Operators press this button on the front panel of a rack unit to work its menu. Four stand in a square at 11.4 mm pitch, each in an 8.9 mm square hole with 1.2 mm corners through a panel 2 mm thick, and each works a tact switch whose free plunger tip is 4 mm behind the panel's outer face, with 3 N and 1.3 mm of travel. The button must not fall out, turn or rattle, and the switch's own spring returns it. It is for indoor use, and 16,000 are needed a year.

At 16,000 a year this is a moulding, in PC-ABS. It is a hollow cap 8.4 mm square, 0.25 mm clear of the hole on each side, so the hole itself keeps it from turning.

A flange 10.4 mm square and 1 mm thick behind the panel keeps it in and leaves 1 mm to the next key's flange. The cap stands 1 mm proud of the panel, with a shallow dish 0.3 mm deep for the fingertip.

A 2 mm stem reaches to 4.4 mm behind the panel's face. It presses the plunger in by 0.4 mm at rest, which stops rattle and leaves 0.9 mm of travel. The side walls are 1.2 mm thick and drafted 1 degree, and the mould parts behind the flange, where no witness line shows.

CAD program (OpenSCAD, mm):

```openscad
// Key. z points toward the operator; the outer face of the panel (the bezel) is at z = 20, and the front of the switches' board at z = 11.

$fn = 96;

WALL = 2;
FACE = 20;
KEY = 8.4;
PANEL_SEAT = 11;
SWITCH_H = 4.6;

top = FACE + 1;
dish = 20;
seat = FACE - WALL;
roof = 1.6;
edge_r = 0.4;
eps = 0.01;

function corner_r(grow) = max(1 + grow, 0.4);

// Hull of the child, a round post, at the four corners of the key's outline.
module window(grow) {
    c = KEY / 2 + grow - corner_r(grow);
    hull()
        for (x = [-c, c], y = [-c, c])
            translate([x, y, 0]) children();
}

// The outline at level z0, extruded to z1; it narrows by the draft on the way.
module prism(grow, z0, z1, draft = 0) {
    r = corner_r(grow);
    window(grow)
        translate([0, 0, z0])
            cylinder(h = z1 - z0, r1 = r, r2 = r - (z1 - z0) * tan(draft));
}

// The drafted body of the cap, with its top edge rounded.
module cap_body(z0, z1, draft) {
    r = corner_r(0);
    zc = z1 - edge_r;
    rc = r - (zc - z0) * tan(draft) - edge_r / cos(draft);
    steps = 24;
    window(0)
        rotate_extrude()
            polygon(concat(
                [[0, z0], [r, z0]],
                [for (i = [0:steps])
                    let (a = draft + (90 - draft) * i / steps)
                    [rc + edge_r * cos(a), zc + edge_r * sin(a)]],
                [[0, z1]]
            ));
}

module stem() {
    z0 = PANEL_SEAT + SWITCH_H;
    h = top - roof - z0;
    translate([0, 0, z0])
        cylinder(h = h + eps, r1 = 1 - h * tan(0.5), r2 = 1);
}

// A hollow cap with a flange behind the bezel and a stem on its switch.
module key_cap() {
    difference() {
        union() {
            prism(1, seat - 1, seat);
            cap_body(seat, top, 1);
        }
        prism(-1.2, seat - 1 - eps, top - roof, 1);
    }
    stem();
}

// The lowest part of a ball of radius dish, which hollows the top by 0.3.
module ball() {
    reach = 12;
    translate([0, 0, top + dish - 0.3])
        rotate_extrude()
            polygon(concat(
                [for (a = [0:0.5:reach]) [dish * sin(a), -dish * cos(a)]],
                [[0, -dish * cos(reach)]]
            ));
}

difference() {
    key_cap();
    ball();
}
```
